Rear closure of a battery tube on an underwater vehicle, good for 40 m in salt water.

Datum is the tube's axis on the sealing face, x across, y up. The cap lies on a flange 114.3 mm in diameter with a 90 mm bore. The flange holds the face O-ring and has six M3 threads on a 108 mm circle, the first at 0 degrees.

Three fittings pass through it: two cable entries and a vent. Each has an M10 thread, a sealing face outside and a 16 mm hexagon nut inside, which must clear the bore.

Inside it also carries a diode module on an aluminium base, 28 x 18 mm, with M3 screws 36 mm apart. At 120 A it gives off 3.6 W, which has to reach the water. Four a year.

The diode's heat settles the material: aluminium leads 3.6 W straight into the water. 6061-T6, turned and drilled, then black anodised against salt.

The disc matches the flange at 114.3 mm and is 10 mm thick. Pressure alone asks for less: over the 90 mm bore the plain disc bears 1.25 × 0.40 × (45 / 10)² = 10 MPa, and even several times that at the holes is far below yield. The thickness is there for the diode's screws. Their holes are blind, 6.5 mm deep with 5 mm of thread, and leave nearly 3 mm of metal, so they can't leak.

The ports are 10.2 mm holes. The cable entries sit at (±20, 12) and the vent at (0, 34), where its nut's corners reach 43.2 mm from the axis, inside the 45 mm bore. The diode takes the free lower half, at y = -26.

The part in build123d (millimetres):

```python
"""Battery rear cap."""

from math import cos, radians, sin, tan
from build123d import *

SIDES = (-1, 1)
CLEAR = {2: 2.4, 2.5: 2.9, 3: 3.4, 4: 4.5, 5: 5.5, 10: 10.2}  # clearance drills
PITCH = {2: 0.4, 2.5: 0.45, 3: 0.5, 4: 0.7, 5: 0.8, 10: 1.5}  # ISO metric coarse
DRILL_POINT = 118
CHAMFER = 0.5
POD_FLANGE = dict(od=114.3, lip=7.9, piston=103.95, length=27, bore=90, groove_d=100, groove_w=3.6, grooves=(18, 22.8), lock=12.2,
                  land=105.7, face_d=98.5, face_w=3.5, face_depth=2, circle=108, screws=6, first=0)
POD_CAP_T = 10
POD_PORTS = [(20, 12), (-20, 12), (0, 34)]  # two cable entries and the vent
DIODE_W = -26
DIODE_EAR = 18
DIODE_THREAD, DIODE_DRILLED = 5, 6.5
UP = (Align.CENTER, Align.CENTER, Align.MIN)


def polar(radius, angle):
    return radius * cos(radians(angle)), radius * sin(radians(angle))


def section(points):
    """Half a section (r, z), to revolve about z."""
    with BuildSketch(Plane.XZ) as face:
        Polygon(*points, align=None)
    return face.sketch


def drilled(d, depth, thread=0, thread_depth=0):
    """The room of a blind hole from z = 0 down, with the drill's point and, if any, its thread."""
    point = d / 2 / tan(radians(DRILL_POINT / 2))
    mouth = [(thread / 2, -thread_depth), (thread / 2, 0)] if thread else [(d / 2, 0)]
    step = [(d / 2, -thread_depth)] if thread else []
    with BuildPart() as room:
        revolve(section([(0, 0), (0, -depth - point), (d / 2, -depth), *step, *mouth]), Axis.Z)
    return room.part


def tapped(size, depth, drilled_to):
    return drilled(size - PITCH[size], drilled_to, size, depth)


def facing(origin, normal):
    return Location(Plane(origin, z_dir=normal))


def cap_screws(flange):
    return [polar(flange["circle"] / 2, flange["first"] + 360 * k / flange["screws"]) for k in range(flange["screws"])]


DIODE_SCREWS = [(s * DIODE_EAR, DIODE_W) for s in SIDES]
ports = POD_PORTS
taps = DIODE_SCREWS

with BuildPart() as cap:
    Cylinder(POD_FLANGE["od"] / 2, POD_CAP_T, align=UP)
    chamfer(cap.edges().filter_by(GeomType.CIRCLE), CHAMFER)
    with Locations(cap_screws(POD_FLANGE)):
        Hole(CLEAR[3] / 2)
    if ports:
        with Locations(ports):
            Hole(CLEAR[10] / 2)
        with Locations([facing((x, y, 0), (0, 0, -1)) for x, y in taps]):
            add(tapped(3, DIODE_THREAD, DIODE_DRILLED), mode=Mode.SUBTRACT)

result = cap.part
```
